When power fails, a technician winds our actuator by hand with a 6 mm hexagon key. This shaft takes the key and turns the gears. In normal running it is the axle of a gear that the motor spins at about 1220 rpm.

Distances run forward from the inner end of the plug that closes the key's opening:

- 7 to 23 mm: plain bush, 10 mm bore
- 30 to 46.5 mm: the gear, with an 8.06 mm bore and a flat 3.13 mm from the axis
- 47 to 53 mm: plain bush, 6 mm bore
- 54 mm: the motor's face

The working load asks 2.71 Nm at the screw, which is 2.71 x 15 / 52 = 0.78 Nm here before losses. At the end of travel nothing else limits the technician's force, so the shaft itself must give way at about 3.5 Nm, before the end buffers are overloaded. Axial float must stay below 1 mm. It runs inside a sealed housing at -40 to +85 °C. We build 20,000 actuators a year, with one shaft in each.

I turn the shaft from C45 steel, mill one flat and form the hexagon socket. The socket is 6.1 mm across flats and 7 mm deep, with the drilled hole 1.5 mm deeper. At its corners, 1.5 mm of wall remains inside the 9.96 mm journal.

A 2.8 mm neck, 2 mm long, is the weak point. To part at 3.5 Nm, it needs a shear strength of 12 x 3500 / (π x 2.8³) = 609 MPa. That is high for C45 and depends on the bar's condition, so the torque is to be tested. The neck lies inside the rear bush, with 6 mm of supported journal behind it and 8 mm ahead, so a key held askew hardly bends it.

A 12 mm collar backs the gear and stops 0.4 mm from the rear bush. The front step stops 0.2 mm from the other bush, so the float is 0.6 mm. The gear sits on 8 mm with a flat at 3.1 mm, which leaves 0.03 mm for adhesive. The front journal is 5.97 mm.

The socket stays geared to the motor, so if power returns while the key is in, the key spins at up to about 1220 rpm in the technician's hand. The shaft can't prevent that, so I've asked the designer of the rear cover, which has the key's opening, to cast a warning beside it: ISOLATE SUPPLY BEFORE WINDING, in raised letters 4 mm high and 0.5 mm proud, on a field of 30 x 25 mm. There it stays in sight when the plug is out. It must be there before the actuator is used. It only warns: if the supply is left on, the key can still spin.

CAD program (build123d, mm):

```python
"""Override shaft. It carries the compound gear; its neck, inside the rear bush, is meant to shear at 3.5 Nm, where the rated load asks about 1 with losses.

Z runs forward along the shaft; Z = 0 lies 33 mm forward of the plug's inner end.
"""

from build123d import *

CUT = Mode.SUBTRACT
CENTRE = (0, 0)
X_PLATE = 21
X_LAY_BUSH = 14
X_COVER_BUSH = -26
COVER_BUSH = (10, 14, 16)
X_LAY = -3
LAY_D, LAY_FLAT, X_SOCKET, SOCKET, SOCKET_DEPTH, X_FUSE, FUSE_D = 8, 3.1, -32.5, 6, 7, -20, 2.8  # for an ISO 2936 key


def rod(d, z0, z1, places=(CENTRE,), mode=Mode.ADD):
    with Locations([(*place, (z0 + z1) / 2) for place in places]):
        Cylinder(d / 2, abs(z1 - z0), mode=mode)


def turned(profile, mode=Mode.ADD):
    """A profile of (diameter, z), revolved."""
    with BuildSketch(Plane.XZ) as half:
        Polygon(*[(d / 2, z) for d, z in profile], align=None)
    revolve(half.sketch, Axis.Z, mode=mode)


def ring(bore, d, length):
    with BuildPart() as part:
        rod(d, 0, length)
        rod(bore, 0, length, mode=CUT)
    return part.part


X_LAY_COLLAR = X_COVER_BUSH + COVER_BUSH[2] + 0.4
SHAFT_PROFILE = [(9, X_SOCKET), (9.96, X_SOCKET + 0.5), (9.96, X_LAY_COLLAR), (12, X_LAY_COLLAR), (12, X_LAY), (LAY_D, X_LAY),
                 (LAY_D, X_LAY_BUSH - 1), (LAY_D - 0.4, X_LAY_BUSH - 0.2), (5.97, X_LAY_BUSH - 0.2), (5.97, X_PLATE - 1.5), (5, X_PLATE - 1)]

with BuildPart() as part:
    turned([(0, X_SOCKET), *SHAFT_PROFILE, (0, X_PLATE - 1)])
    add(Pos(0, 0, X_FUSE) * ring(FUSE_D, 12, 2), mode=CUT)
    with Locations((0, LAY_FLAT, X_LAY)):
        Box(12, 5, 20, align=(Align.CENTER, Align.MIN, Align.MIN), mode=CUT)
    with BuildSketch(Plane.XY.offset(X_SOCKET)):
        RegularPolygon(SOCKET / 2 + 0.05, 6, major_radius=False)
    extrude(amount=SOCKET_DEPTH, mode=CUT)
    rod(SOCKET, X_SOCKET, X_SOCKET + SOCKET_DEPTH + 1.5, mode=CUT)

result = part.part
```
